A delivery robot carries its battery low in the base, and this part holds the pack in place. The pack is 180 mm across, 190 mm long and 88 mm high, weighs 4.6 kg, and lies on a 2 mm rubber mat; once the lid is off, it is lifted straight up. Measured from the centre of the pack's footprint, the floor plate below has four 4.5 mm holes on 100 x 140 mm, and the flat lid has four 4.5 mm holes on 204 x 130 mm, with a foam pad under it that is 4 mm thick when squeezed. Pillars leave 240 mm of width. Braking and a 1:12 ramp push the pack fore and aft with about 12 N. We need 100 a year.

The pack needs a floor, four sides and a seat for the lid, which one piece of bent sheet can give. I take 1.5 mm steel, laser-cut, bent and zinc plated. Inside it measures 180.8 x 190.8 mm, so the pack drops in with 0.4 mm on each side.

The two long walls set the lid's height: 1.5 of floor, 2 of mat, 88 of pack and 4 of pad make 95.5 mm. There they turn outward into flanges, which bring the width to 218 mm, inside the 240. The end walls only have to stop 12 N, so they rise just 26 mm. They stay clear of the long walls at the corners, so every bend is free and nothing needs welding.

Four 4 mm holes in the floor take pressed-in studs, which pass down through the plate and leave the floor flat under the mat. The flanges have 5.4 mm holes for clinch nuts, so the lid's screws go in from above.

The model, in CadQuery:

```python
"""Battery tray."""

import cadquery as cq

CLINCH_HOLE = {3: 4.2, 4: 5.4}
THIN = 1.52
BATTERY = (180, 190, 88)
BATTERY_PLAY = 0.8
BATTERY_PAD = 4
BATTERY_MAT = 2
TRAY_W, TRAY_L = BATTERY[0] + BATTERY_PLAY + 2 * THIN, BATTERY[1] + BATTERY_PLAY + 2 * THIN
TRAY_H = THIN + BATTERY_MAT + BATTERY[2] + BATTERY_PAD
TRAY_END, TRAY_FLANGE, TRAY_STUDS, LID_SCREWS = 26, 18, (100, 140), (TRAY_W + 20, 130)


t, x, y = THIN, TRAY_W / 2, TRAY_L / 2
flange = x - t / 2 + TRAY_FLANGE

sides = (
    cq.Workplane("XZ")
    .lineTo(x - 2 * t, 0)
    .tangentArcPoint((x, 2 * t), relative=False)
    .lineTo(x, TRAY_H - 2 * t)
    .tangentArcPoint((x + t, TRAY_H - t), relative=False)
    .lineTo(flange, TRAY_H - t)
    .lineTo(flange, TRAY_H)
    .lineTo(x + t, TRAY_H)
    .tangentArcPoint((x - t, TRAY_H - 2 * t), relative=False)
    .lineTo(x - t, 2 * t)
    .tangentArcPoint((x - 2 * t, t), relative=False)
    .lineTo(0, t)
    .close()
    .extrude(TRAY_L / 2 - 2 * t, both=True)
    .mirror("YZ", union=True)
)

ends = (
    cq.Workplane("YZ")
    .lineTo(y - 2 * t, 0)
    .tangentArcPoint((y, 2 * t), relative=False)
    .lineTo(y, TRAY_END)
    .lineTo(y - t, TRAY_END)
    .lineTo(y - t, 2 * t)
    .tangentArcPoint((y - 2 * t, t), relative=False)
    .lineTo(0, t)
    .close()
    .extrude(TRAY_W / 2 - 2 * t - 1, both=True)
    .mirror("XZ", union=True)
)

top = cq.Workplane("XY", origin=(0, 0, TRAY_H))
tray = sides.union(ends)
tray = tray.copyWorkplane(top).rarray(*TRAY_STUDS, 2, 2).hole(4)
tray = tray.copyWorkplane(top).rarray(*LID_SCREWS, 2, 2).hole(CLINCH_HOLE[4])

result = tray
```
